- Joins the pull rod of a hi-hat stand to the short link that draws it down.
- Datum: the rod's axis, which the pin crosses at right angles.
- Clevis on the rod: round, 11 mm across, with a 4.4 mm slot in the middle and a 4.00 mm cross hole through both cheeks.
- Link in the slot: 4 mm thick, with a polymer bush of 4 mm bore, 0.02 to 0.08 mm over.
- Load: 370 N along the rod at each hard stroke, while the link swings about 25 degrees.
- The pin must not work loose, yet a player must be able to take it out when the rod and column come off for service.
- Quantity: 400 a year.

The pin has to stay put through every stroke and still come out, so it slips in against a head and is kept by a standard DIN 6799 clip. A pressed or riveted pin would stay for good.

It is turned from alloy steel 42CrMo4, bought quenched and tempered, and blackened. At 3.98 mm it slides into the cheeks and runs freely in the bush. The cheeks' middles are 7.7 mm apart and the link loads 4 mm between them, so the bending moment is 370 x (7.7/4 - 4/8) = 527 Nmm. Over 6.2 mm³ that is 85 MPa, well within this steel.

The head is 7 mm across and 1.5 mm thick. The 3.2 mm groove starts 11.2 mm from it, just outside the clevis, so the pull never crosses the thin section and the pin has 0.2 mm of end play. Journal and groove are cut in one chucking.

The model, in CadQuery:

```python
"""Clevis pin. It runs along z from under its head, and the rod's axis crosses it at z = 5.5."""

import cadquery as cq

RUN = 0.05
PLAY = 0.2
JOURNAL = 0.02  # off a turned pin; the polymer bushes are E10 once pressed in, 0.02 to 0.08 over size
EDGE = 0.5
CLIPS = {4: (3.2, 7, 0.6), 5: (4, 9, 0.7)}  # DIN 6799 by its shaft: groove, outside, thickness
DOWEL_D = 4
CLIP_END = 2.3
CLEVIS_D = 11
PIN_HEAD_D = 7
PIN_HEAD_T = 1.5

groove_d, _, t = CLIPS[DOWEL_D]
groove = CLEVIS_D + PLAY
journal_d = DOWEL_D - JOURNAL

# A journal that ends in a groove for its clip.
result = (
    cq.Workplane("XY", origin=(0, 0, -PIN_HEAD_T))
    .circle(PIN_HEAD_D / 2)
    .extrude(PIN_HEAD_T)
    .faces(">Z")
    .workplane()
    .circle(journal_d / 2)
    .extrude(groove)
    .faces(">Z")
    .workplane()
    .circle(groove_d / 2)
    .extrude(t + RUN)
    .faces(">Z")
    .workplane()
    .circle(journal_d / 2)
    .extrude(CLIP_END - t - RUN)
    .faces(">Z")
    .edges()
    .chamfer(EDGE)
)
```
